- Hangs one corner of a drone's spray tank, with the battery packs on it, from a leg.
- Datum: where the leg's axis crosses the level of the tank's seat. The leg is a 20 mm tube leaning 18° from vertical, its foot outward.
- The tank's seat is level. An M6 bolt comes up through it, 41.1 mm inward of the datum. The nut goes on from above, where a second spanner hardly fits.
- The seat lies in a pocket 25 mm wide, open toward the leg, with a round inner end 12.5 mm beyond the bolt.
- The leg has a fore-and-aft hole for an M4 bolt, 19 mm up its axis from the datum.
- Load: about 16 kg on four corners, at up to 2.3 g: 90 N here.
- Spray chemicals and washing.
- 8,000 a year.

The piece turns a leaning tube into a level seat. With its sleeve, lug and ribs it suits moulding, in PA6-GF30, drawn along the leg's axis.

A sleeve slides on the leg and is fixed by the M4 bolt, which passes through two flats. From it a lug 16.5 mm wide reaches inward, inside the 25 mm pocket, and ends 8 mm past the tank bolt. Its underside is cut 18° off square, so it lies flat on the seat.

The bolt pulls about 27 mm from the sleeve: 90 x 0.027 = 2.4 N m. Two upright ribs, about 3 mm thick and 26 mm high at the sleeve, carry this at 3.6 MPa. They slope down toward the bolt.

The trough between the ribs holds the 10 mm flats of the M6 nut, so that the bolt can be tightened from below with one tool. Draft opens it to 10.3 mm at the nut, whose corners can measure as little as 11.05 mm. A trough 0.6 mm wider would open to 10.9 mm there and catch such a nut by only 0.15 mm, and the nut might force its way round. The trough's floor is 4 mm thick, with rounded corners except at the nut's seat.

CAD program (FreeCAD, mm):

```python
"""Tank hanger. The origin is the datum; z runs up the leaning leg's axis, and the tank lies toward -y."""

import FreeCAD as App
import Part
from FreeCAD import Vector
from math import cos, hypot, radians, sqrt, tan

ARM_Z = 456
DRAFT = 0.6
CLEAR, BOLT_HOLE = {3: 3.4, 4: 4.5, 5: 5.5, 6: 6.6}, 4.2  # clearance holes; the close one for M4 cross bolts
PLAY = 0.3
PLATE = 2.5
PLATE_Z = 22
RIB = 3
LEG_Y = 106
SPLAY = 18
LEG_D = 20
LEG_TOP = ARM_Z - PLATE_Z - PLATE
SOCKET_D = 27
FLATS = 27
HANGER_H, HANGER_BOLT, HANGER_LUG, HANGER_W, NUT_SEAT = 34, 19, 4, 16.8, 9  # the width leaves a trough of 10.3 at the M6 nut
SEAT_Z = 228
TANK_BOLT_Y = 131


def slope(length, angle):
    return length * tan(radians(angle))


LEAN = App.Placement(Vector(0, 0, 0), App.Rotation(Vector(1, 0, 0), -SPLAY))


def leaning(shape):
    """A shape drawn on the level, as a piece that leans sees it."""
    return shape.transformed(LEAN.toMatrix())


def below(at=0):
    """All that lies under a level face."""
    return leaning(Part.makeBox(100, 200, 50, Vector(-50, -100, at - 50)))


HANGER_REACH = LEG_Y + slope(LEG_TOP - SEAT_Z, SPLAY) - TANK_BOLT_Y

reach = HANGER_REACH * cos(radians(SPLAY)) + 8


def arm_outline(z):
    """The arm's outline at height z, with its outer corners rounded."""
    inset = slope(z + 6, DRAFT)
    x, y, r = HANGER_W / 2 - inset, inset - reach, 3 - inset
    d = r * (1 - sqrt(0.5))
    points = [(x, 0), (x, y + r), (x - d, y + d), (x - r, y),
              (r - x, y), (d - x, y + d), (-x, y + r), (-x, 0)]
    p = [Vector(px, py, z) for px, py in points]
    return Part.Wire([
        Part.LineSegment(p[0], p[1]).toShape(),
        Part.Arc(p[1], p[2], p[3]).toShape(),
        Part.LineSegment(p[3], p[4]).toShape(),
        Part.Arc(p[4], p[5], p[6]).toShape(),
        Part.LineSegment(p[6], p[7]).toShape(),
        Part.LineSegment(p[7], p[0]).toShape(),
    ])


def flats_outline(z):
    """The outline of the block with the two flats at height z."""
    inset = slope(z + 6, DRAFT)
    x = (FLATS + 1) / 2 + slope(HANGER_BOLT + 6, DRAFT) - inset
    y = 5 - inset
    return Part.makePolygon([Vector(-x, -y, z), Vector(x, -y, z), Vector(x, y, z), Vector(-x, y, z), Vector(-x, -y, z)])


part = Part.makeLoft([arm_outline(-6), arm_outline(HANGER_H)], True, True)

# the trough between the two gussets holds the nut, and is filleted except at its seat
low = (HANGER_W - 2 * RIB - 1) / 2
high = low + slope(HANGER_H + 7, DRAFT)
section = Part.makePolygon([
    Vector(-low, 0, -6), Vector(low, 0, -6),
    Vector(high, 0, HANGER_H + 1), Vector(-high, 0, HANGER_H + 1), Vector(-low, 0, -6),
])
trough = Part.Face(section).extrude(Vector(0, -1.5 * reach, 0)).cut(below(HANGER_LUG))
seat = trough.common(leaning(Part.makeBox(
    HANGER_W, NUT_SEAT, RIB + 1,
    Vector(-HANGER_W / 2, -HANGER_REACH - NUT_SEAT / 2, HANGER_LUG - (RIB + 1) / 2))))
up = LEAN.Rotation.multVec(Vector(0, 0, 1))
floor = min(trough.Faces, key=lambda face: face.CenterOfMass.dot(up))
long_edges = sorted(floor.Edges, key=lambda edge: edge.Length)[-2:]
trough = trough.makeFillet(RIB / 2, long_edges).fuse(seat).removeSplitter()
part = part.cut(trough)

# the gussets slope down toward the tank
y, z = -LEG_D / 2, HANGER_H - 2
above = Part.makePolygon([
    Vector(-20, y - 50, z - 0.3 * 50), Vector(-20, y + 30, z + 0.3 * 30),
    Vector(-20, y - 50, z + 0.3 * 30), Vector(-20, y - 50, z - 0.3 * 50),
])
part = part.cut(Part.Face(above).extrude(Vector(40, 0, 0)))

socket_r = SOCKET_D / 2 + 0.2
socket = Part.makeCone(socket_r, socket_r - slope(HANGER_H + 6, DRAFT), HANGER_H + 6, Vector(0, 0, -6))
part = part.fuse(socket).removeSplitter()


def on_socket(vertex):
    return abs(hypot(vertex.X, vertex.Y) + slope(vertex.Z + 6, DRAFT) - socket_r) < 0.01


# where the arm meets the socket
joint = [
    e for e in part.Edges
    if 0 < e.CenterOfMass.z < HANGER_H - 0.1 and e.CenterOfMass.y < -5 and all(on_socket(v) for v in e.Vertexes)
]
part = part.makeFillet(0.4 * RIB, joint)

flats = Part.makeLoft([flats_outline(-6), flats_outline(HANGER_H)], True, True)
part = part.fuse(flats).removeSplitter()
part = part.cut(below())

bore_r = (LEG_D + PLAY) / 2
part = part.cut(Part.makeCone(bore_r, bore_r + slope(HANGER_H + 6, DRAFT), HANGER_H + 6, Vector(0, 0, -6)))
part = part.cut(leaning(Part.makeCylinder(
    CLEAR[6] / 2, 2 * HANGER_LUG + 1, Vector(0, -HANGER_REACH, -HANGER_LUG - 0.5))))
part = part.cut(Part.makeCylinder(BOLT_HOLE / 2, 2 * SOCKET_D, Vector(-SOCKET_D, 0, HANGER_BOLT), Vector(1, 0, 0)))

result = part
Part.show(result)
```
